A 7 kg battery pod hangs under an underwater drone, and one lengthwise member joins the two. Positions are from the vehicle's middle, ahead positive, in mm. Above lies a flat plastic keel, to which the member is drawn up by four M5 bolts from below at ±225, 13 either side of the centreline; 7.6 mm screw heads stand 2.2 proud of the keel at 0 and ±231, and its drain slots between 97 and 193, ahead and aft, must still pass water. Below hang three cross frames at -235, -67 and 249, each with two M4 threads 26 apart; the middle one shifts by about 1 with the battery cans, under 12 mm holes in the keel. A tool mount takes M4 screws from above at -23 and 27, and a zinc anode one from below at -45. The cans leave 54 of width. A hard lift doubles the weight. Salt water; 300 a year.

The member lies between a flat keel and the flat tops of the frames, so I cut it from 6.35 mm 6061-T6 plate by laser, then countersink and hard anodise it. Its one thread, for the anode's screw, is tapped after that and left bare: the hard coating insulates, and would cut the anode off from the metal it protects. It is 40 mm wide, clear of the cans, and 496 mm long.

The top face must lie flat on the keel. Screws for the end frames and the tool mount are therefore countersunk from above, and 10 mm holes swallow the keel's screw heads. The middle frame gets 7 mm slots, so it can follow the cans; its screw heads lie in the keel's holes.

Two lengthwise slots, 16 mm wide, lie under the keel's drains. They leave 24 mm of section. With the doubled weight spread between the bolts, the moment is 140 × 450 / 8 = 7.9 N m, and the stress 7,900 / (24 × 6.35² / 6) = 49 MPa, before counting the cans' own stiffness.

The model, in CadQuery:

```python
"""Pod rail."""

import cadquery as cq

SIDES = (1, -1)  # starboard, port
ENDS = (-1, 1)  # stern, bow
CLEAR = {2: 2.4, 3: 3.4, 4: 4.5, 5: 5.5}  # ISO 273 medium
MID_HALF = 35
TUBE_LENGTH = 184
ANODE_Y = -45
CAP_Y = MID_HALF + TUBE_LENGTH
SADDLE_T = 24
SADDLE_Y = CAP_Y + SADDLE_T / 2
POD_BOLT_X = 13
POD_BOLT_Y = 225
STATIONS = {"stern": -SADDLE_Y, "mid": 0, "bow": SADDLE_Y}
POD_Y = 6
POD_SLIP = 1.5
FRAME_T, FRAME_Y, RAIL_T, RAIL_HALF, RAIL_SCREW_X = 9.53, 247.6, 6.35, 20, 13
CAN_LENGTH = 290
LID_T = 8
CAN_FRONT_Y = POD_Y + FRAME_Y - FRAME_T - LID_T
CAN_REAR_Y = CAN_FRONT_Y - CAN_LENGTH
FRAME_YS = (POD_Y - FRAME_Y + POD_SLIP + FRAME_T / 2, CAN_REAR_Y - LID_T - FRAME_T / 2, POD_Y + FRAME_Y - FRAME_T / 2)
TRIM_YS = (-138, 142)
TOOL_Y = sum(TRIM_YS) / 2
TOOL_SPAN = 50
TOOL_LEGS = [(0, TOOL_Y + end * TOOL_SPAN / 2) for end in ENDS]

rail = (
    cq.Workplane("XY")
    .center(0, POD_Y)
    .rect(2 * RAIL_HALF, 2 * FRAME_Y + 1)
    .extrude(RAIL_T)
    .edges("|Z")
    .fillet(2)
)

rail = (
    rail.faces(">Z")
    .workplane(origin=(0, 0, RAIL_T))
    .rarray(2 * POD_BOLT_X, 2 * POD_BOLT_Y, 2, 2)
    .circle(3)
    .pushPoints([(0, y) for y in STATIONS.values()])  # room for the heads of the keel's screws
    .circle(5)
    .pushPoints([(s * RAIL_SCREW_X, FRAME_YS[1]) for s in SIDES])  # the middle frame is set to the cans' length
    .slot2D(7, CLEAR[4], 90)
    .pushPoints([(0, SADDLE_Y / 2)])  # the keel floods and drains through these
    .slot2D(154, 16, 90)
    .pushPoints([(0, -145)])
    .slot2D(110, 16, 90)
    .cutThruAll()
)

# M4 countersunk screws (ISO 10642) to the end frames and the tool legs, and the anode's M4 thread
result = (
    rail.faces(">Z")
    .workplane(origin=(0, 0, RAIL_T))
    .pushPoints([(s * RAIL_SCREW_X, y) for y in FRAME_YS[::2] for s in SIDES] + TOOL_LEGS)
    .cskHole(CLEAR[4], 2.24 * 4, 90)
    .pushPoints([(0, ANODE_Y)])
    .hole(4)
)
```
